Hollow shaft that carries the output angle of a robot's elbow back through its motor to the encoder. Datum: the shaft's front end; distances run backward.

- Front: bonded into an aluminium flange, bore 32.04 mm, 14.5 mm long.
- It passes through a motor rotor with a 36 mm bore that turns at up to 2,700 rpm.
- A rubber lip seal for a 32 mm shaft, fixed in the rotor, runs on it from 165 to 172 mm.
- A 6806 ball bearing (30 x 42 x 7) sits from 173 to 180 mm, and a pressed-on code ring, 29.96 mm bore, from 180 to 187.
- A cable sleeve, 26.9 mm outside, lines it throughout.
- Torque: only seal and bearing drag. Grease lies near the seal.
- 150 a year.

The seal sets the material. At 2,700 rpm its lip rubs at π × 0.032 × 45 = 4.5 m/s, which would soon groove soft steel. I start from hardened and ground shaft tube, 32 mm outside and 27 mm inside, so the seal runs on the skin as bought.

The tube is faced to 187 mm. Only the last 14 mm are turned and ground to 30 mm, for the bearing and the code ring. The step at 173 mm locates the bearing, and the code ring follows it, flush with the end.

The shaft goes into the rotor tail first, so the seal's lip must climb this step. It is 1 mm high and broken by only 0.3 mm, which can fold or cut the lip. A longer bevel would take the bearing's shoulder, so the shaft goes in with a fitting cone, a smooth plastic cap slipped over the tail. The cap is 32 mm outside from the step to the shaft's end, with a 1 mm wall, and tapers from there to 28 mm over another 10 mm. Greased outside, it leads the lip over the step onto the skin, and is drawn off backward by its nose before the bearing goes on. It is a workshop tool, so the program holds only the shaft.

The wall is 2.5 mm, and 1.5 mm at the tail. That is thin, but the shaft carries only drag. Round it, 2 mm remain to the spinning rotor. The 27 mm bore takes the cable sleeve with 0.1 mm of play, and small chamfers at both ends help it and the rings on.

The part in FreeCAD (millimetres):

```python
"""Elbow output shaft."""

import FreeCAD as App
import Part
from FreeCAD import Vector

EDGE = 0.5

coil = 8
plate_spigot = 3
plate = 8
tail = 45
ring_top = 52
hollow_d = 32
hollow_bore = 27
tail_bearing_shaft_d = 30
tail_bearing_w = 7

web = 14
out_z = 7
hat_z = 58
case_flange = 5
stack = 32
floor = 3

# z runs from the housing's output face toward the cap
seat_z = hat_z + case_flange
floor_z = seat_z + floor
stack_z = floor_z + coil + coil // 4
stack_end = stack_z + stack
case_end = stack_end + coil + 2 * plate_spigot
back_z = case_end + plate
hollow_z = out_z - web + 2
tail_end = back_z + tail
hollow_end = back_z + ring_top
tail_bearing_z = tail_end - tail_bearing_w


def broken(outline, edge=EDGE):
    """An anticlockwise (radius, z) outline with its square outside corners chamfered."""
    points, out = [Vector(r, z, 0) for r, z in outline], []
    for a, b, c in zip(points[-1:] + points, points, points[1:] + points[:1]):
        u, v = (b - a).normalize(), (c - b).normalize()
        size = min(edge, 0.3 * (b - a).Length, 0.3 * (c - b).Length)
        out += [b - u * size, b + v * size] if u.cross(v).z > 0.99 else [b]
    return [(p.x, p.y) for p in out]


def steps(*rows):
    """The (radius, z) points of cylinders that follow each other: (diameter, from, to), ..."""
    return [(d / 2, z) for d, z0, z1 in rows for z in (z0, z1)]


def turned(outline):
    """A round piece from its half section."""
    points = [Vector(r, 0, z) for r, z in outline]
    section = Part.Face(Part.makePolygon(points + points[:1]))
    return section.revolve(Vector(0, 0, 0), Vector(0, 0, 1), 360)


def hollow_outline():
    """Hardened and ground tube: the seal runs on its skin, and bearing and code ring sit against the step. A fitting cone leads the seal's lip over it."""
    step, end = tail_bearing_z - hollow_z, hollow_end - hollow_z
    return broken(steps((hollow_d, 0, step), (tail_bearing_shaft_d, step, end), (hollow_bore, end, 0)))


result = turned(hollow_outline())
Part.show(result)
```
